In a small battery toy, a level motor shaft has to drive an upright gear train. This gear turns the corner and makes the first reductions.

Heights are from the motor's axis, in mm:

- It turns on a fixed upright ø2 steel pin that crosses the motor's axis.
- Motor pinion: acetal, 10 teeth, module 0.5, from 8 to 12.5 out from the pin. The gear turns 3.4 times slower.
- Idler: acetal, 32 teeth, module 0.5, centre 10.5 from the pin on the other side, face from −3.25 to −1.25.
- Thrust faces: a post below at −3.95, a ø4.4 boss above at +5.0. A pad at +4.525 hangs over the pinion.
- Motor: 10,500 rpm, 0.6 mN m running, 2.4 mN m stalled, both directions.
- Greased, indoors; 100,000 a year.

A 3.4 reduction from 10 teeth needs 34, and the 10.5 mm centre distance to a 32-tooth idler leaves 10 teeth for the lower gear. Both are moulded in one piece, so no joint has to carry the torque. PA6 runs well against the acetal of both neighbours.

The crown's teeth face down on the pinion, from 8.5 mm radius almost to the disc's edge at 9.8 mm. A crown gear lets the pinion sit a little in or out along its shaft, which a bevel wouldn't. The disc behind the teeth is 1.2 mm thick.

At stall the small gear's teeth carry 2.4 x 3.4 / 2.5 = 3.3 N. They reach from −3.85 to −0.45, so they cover the idler's face wherever the gear floats.

The bore is 2.1 mm and runs the full height, which keeps the gear upright. The hub ends at +4.85, leaving 0.15 mm below the boss. The bore's play lets the gear tip a little further, until the disc's back at +4.325 meets the pad. So the pinion can push the crown's rim 0.2 mm out of mesh, and no farther.

CAD program (CadQuery, mm):

```python
"""Crown gear. Crown and small spur in one; its origin is on the motor's axis."""

import math
import cadquery as cq

DRAFT = 0.75
LEAD = 0.3  # lead-in chamfer of bores and pegs
MODULE, BACKLASH = 0.5, 0.05
MOTOR_TEETH = 10
CROWN_TEETH = 34
SPUR_TEETH = 10
GEAR_WEB = 1.2
UPPER_Z, UPPER_FACE, UPPER_HUB = 30.5, 2, 0.5  # the idler's underside, in the toy's own heights, its face width and the height allowed for its hub
CROWN_SEAT_Z = UPPER_Z - 0.6
SHAFT_D = 2
RUNNING_PLAY = 0.1
RUNNING_D = SHAFT_D + RUNNING_PLAY
BAY_Z = 24.8
BAY_ROOF = BAY_Z + 1.4
MOTOR_FLATS = 15.1
MOTOR_Z = BAY_ROOF + MOTOR_FLATS / 2
CROWN_HUB_Z = 38.6


def growth(root, tip):
    return abs(tip - root) * math.tan(math.radians(DRAFT))


def post(root, tip, d):
    """A drafted boss or bore, d across at its tip."""
    profile = [(0, root), (d / 2 + growth(root, tip), root), (d / 2, tip), (0, tip)]
    return cq.Workplane("XZ").polyline(profile).close().revolve(360, (0, 0, 0), (0, 1, 0))


def bore(mouth, floor, d):
    """A straight hole with a lead-in."""
    profile = [(0, mouth), (d / 2 + LEAD, mouth), (d / 2, mouth + LEAD), (d / 2, floor), (0, floor)]
    return cq.Workplane("XZ").polyline(profile).close().revolve(360, (0, 0, 0), (0, 1, 0))


def half_tooth(teeth, r):
    """Half the angle that an involute tooth of 20 degrees fills at radius r."""
    pressure = math.radians(20)
    here = math.acos(min(MODULE * teeth / 2 * math.cos(pressure) / r, 1))
    return (math.pi / 2 - BACKLASH / MODULE) / teeth + math.tan(pressure) - pressure - math.tan(here) + here


def spur(teeth, low, high):
    """A spur gear with a tooth on +y."""
    pitch = MODULE * teeth / 2
    root, tip = pitch - 1.25 * MODULE, pitch + MODULE
    base = max(pitch * math.cos(math.radians(20)), root)
    foot, step = half_tooth(teeth, base), math.tau / teeth

    def at(r, a):
        return -r * math.sin(a), r * math.cos(a)

    outline = cq.Workplane("XY", origin=(0, 0, low)).moveTo(*at(root, -foot))
    for k in range(teeth):
        a = k * step
        up, down = ([at(r, a + s * half_tooth(teeth, r)) for r in (base, (base + tip) / 2, tip)] for s in (-1, 1))
        outline = (
            outline.lineTo(*up[0])
            .threePointArc(up[1], up[2])
            .lineTo(*down[2])
            .threePointArc(down[1], down[0])
            .lineTo(*at(root, a + foot))
        )
        if k < teeth - 1:
            outline = outline.lineTo(*at(root, a + step - foot))
    return outline.close().extrude(high - low)


def crown_size(teeth, pinion):
    """Radius of a crown gear's disc, and how far its face lies from the pinion's axis."""
    return MODULE * teeth / 2 + 0.7 + teeth / 55, MODULE * (pinion / 2 + 1.25)


def crown(teeth, pinion):
    """A crown gear that faces down on a pinion whose axis lies at z = 0, with a gap on +y."""
    pitch, small = MODULE * teeth / 2, MODULE * pinion / 2
    (disc, root), sections = crown_size(teeth, pinion), []
    for r in (pitch, disc - 0.05):
        rolling = r * pinion / teeth
        flank = math.tan(math.acos(small * math.cos(math.radians(20)) / rolling))
        half = math.pi * r / teeth - rolling * half_tooth(pinion, rolling) - BACKLASH
        tip = max(small - 0.9 * MODULE, rolling - (half - 0.09) / flank)
        side = [(half + (z - rolling) * flank, z) for z in (tip, root + 0.02)]
        points = [(u, r, z) for u, z in side] + [(-u, r, z) for u, z in side[::-1]]
        sections.append(cq.Wire.makePolygon([cq.Vector(*p) for p in points], close=True))
    tooth = cq.Solid.makeLoft(sections, True)
    ring = [
        tooth.moved(cq.Location(cq.Vector(0, 0, 0), cq.Vector(0, 0, 1), (k + 0.5) * 360 / teeth))
        for k in range(teeth)
    ]
    web = cq.Workplane("XY", origin=(0, 0, root)).circle(disc).extrude(GEAR_WEB)
    return cq.Workplane(obj=web.val().fuse(*ring))


shoulder = UPPER_Z + UPPER_FACE + UPPER_HUB + 0.3 - MOTOR_Z
result = (
    crown(CROWN_TEETH, MOTOR_TEETH)
    .union(post(3.6, shoulder, 6.1))
    .union(post(3.6, CROWN_HUB_Z - MOTOR_Z, 4.4))
    .union(spur(SPUR_TEETH, CROWN_SEAT_Z - MOTOR_Z, shoulder))
    .cut(bore(CROWN_SEAT_Z - MOTOR_Z, CROWN_HUB_Z - MOTOR_Z, RUNNING_D))
)
```
